The arm that carries a welding carriage's outer torch is raised and lowered by hand on a steel journal. This bush is the bearing between them.

- Journal: 14.92 mm, chromed steel.
- Bore in the aluminium arm: 19.97 mm, through 23 mm.
- The arm is clamped by one face against a friction plate; nothing may stand out of that face.
- Movement: 30 degrees, a few times a shift, with no regular oiling.
- Load: about 30 N across the journal, and 2.5 N m that tries to tilt the arm on it.
- Grinding dust is about.
- 400 a year.

A plain sleeve is enough for slow turning by hand. Phosphor bronze runs on chromed steel with little oil and stands some dust.

The tilting moment governs. Over the sleeve's length it becomes a couple of about 165 N at each end, or 1 MPa on half the bore, which is low for bronze. So the sleeve uses nearly the whole arm: 22.8 mm of the 23. The missing 0.2 mm lets it sit 0.1 mm under each face, clear of the friction plate. A flange would hold the arm off that plate, so there is none.

The outside is turned to 20.03 mm, a press fit of 0.06 mm, with a long lead-in at one end. The bore is 15 mm before pressing, 0.08 mm over the journal; the press closes part of that. Both ends of the bore are chamfered 0.4 mm.

The part in CadQuery (millimetres):

```python
"""Hinge bush."""

import cadquery as cq

ARM_T = 23
JOURNAL_D = 15
HINGE_BUSH_D = 20


def bush_profile(outside, length):
    """Outside of a press-fit bush, turned 0.03 over its nominal diameter."""
    r = outside / 2 + 0.015
    return [(r - 0.4, length), (r, length - 1), (r, 0)]


def bush(bore, outside, length):
    return (
        cq.Workplane("XZ")
        .polyline([
            (bore / 2, length - 0.4),
            (bore / 2 + 0.4, length),
            *bush_profile(outside, length),
            (bore / 2 + 0.4, 0),
            (bore / 2, 0.4),
        ])
        .close()
        .revolve(360, (0, 0, 0), (0, 1, 0))
    )


HINGE_BUSH = (JOURNAL_D, HINGE_BUSH_D, ARM_T - 0.2)

result = bush(*HINGE_BUSH)
```
